- Six of these, three a side, carry a control box behind a forklift's mast.
- Datum: x forward from the load axle, y outward from the truck's middle.
- Mast upright: a flat rear face at x = −105, from y = 274 to 320, to fix to.
- Box: its flat front wall is at x = −215. M6 × 16 screws come from inside at y = 200 and 290, through 3 mm washers and 2 mm sheet. At the top pair a separate lug, welded underneath, takes the screws.
- Load: 45 kg in all, 3 g over bumps: about 220 N down on each rib.
- Keep y below 130 free for the hoisting chains.
- 1,200 a year.

With 1,200 to make, one flat shape for all six places is worth more than a perfect fit at each. The rib is laser-cut from 10 mm S355 and lies level, so turning it over makes left into right. At the top pair its threads simply stay empty.

The plate is 46 mm wide where it meets the upright, the full width of that face, and spreads to 210 mm at the box, from y = 165 to 375. Both screws then have at least 35 mm of plate beside them.

The screws enter the plate's edge. Ten millimetres leaves 2 mm of steel on each side of an M6 thread. It is 16 mm deep, and the screws use 11.

At the narrow root, 220 N with a 110 mm lever bends the plate with about 32 MPa.

The part in build123d (millimetres):

```python
"""Box rib."""

import math
from build123d import *

FORE = (1, 0, 0)
AFT = (-1, 0, 0)
UP = (0, 0, 1)
PITCH = {3: 0.5, 4: 0.7, 5: 0.8, 6: 1, 8: 1.25, 10: 1.5, 12: 1.75, 16: 2, 18: 1.5, 24: 3}
RUN_OUT = 2.5  # pitches of drilled hole under a blind thread
MAST_REAR = -105
MAST_Y = 320
CHANNEL_H = 46
RIB_T = 10
RIB_SCREW_Y = (200, 290)
BOX_X = (-525, -215)


def path(points, close=False):
    """Lines through (x, y), rounded where a point has a radius as its third number."""
    spots, spans = [Vector(p[0], p[1]) for p in points], []
    for k, p in enumerate(spots):
        radius = points[k][2] if len(points[k]) > 2 and (close or 0 < k < len(spots) - 1) else 0
        if not radius:
            spans.append((p, None, p))
            continue
        a, b = (spots[k - 1] - p).normalized(), (spots[(k + 1) % len(spots)] - p).normalized()
        half = math.radians(a.get_angle(b)) / 2
        spans.append((p + a * (radius / math.tan(half)), p + (a + b).normalized() * (radius / math.sin(half) - radius), p + b * (radius / math.tan(half))))
    edges = []
    for k, (start, middle, end) in enumerate(spans):
        following = spans[(k + 1) % len(spans)][0]
        if middle is not None:
            edges.append(Edge.make_three_point_arc(start, middle, end))
        if (close or k < len(spans) - 1) and (following - end).length > 1e-6:
            edges.append(Edge.make_line(end, following))
    return Wire(edges)


def outline(*points):
    """A flat face within the points, looking up."""
    area = sum(a[0] * b[1] - a[1] * b[0] for a, b in zip(points, points[1:] + points[:1]))
    return Face(path(points if area > 0 else points[::-1], close=True))


class Tapped(BasePartObject):
    """A blind metric thread, with its tap drill running on below it."""

    def __init__(self, d, depth):
        core, end = (d - PITCH[d]) / 2, depth + RUN_OUT * PITCH[d]
        super().__init__(Solid.revolve(Plane.XZ * outline((0, 0), (d / 2, 0), (d / 2, -depth), (core, -depth), (core, -end), (0, -end - 0.6 * core)), 360, Axis.Z), mode=Mode.SUBTRACT)


def at(x, y, z, axis=UP, reference=None):
    """A place whose z points along axis, and whose x along reference."""
    return Location(Plane((x, y, z), x_dir=reference or (FORE if abs(axis[0]) < 0.01 else Vector(UP).cross(Vector(axis))), z_dir=axis))


front = BOX_X[1]
with BuildPart() as rib:
    extrude(outline((front, 165), (MAST_REAR, MAST_Y - CHANNEL_H), (MAST_REAR, MAST_Y), (front, 375)), RIB_T)
    with Locations(*[at(front, y, RIB_T / 2, AFT) for y in RIB_SCREW_Y]):
        Tapped(6, 16)

result = rib.part
```
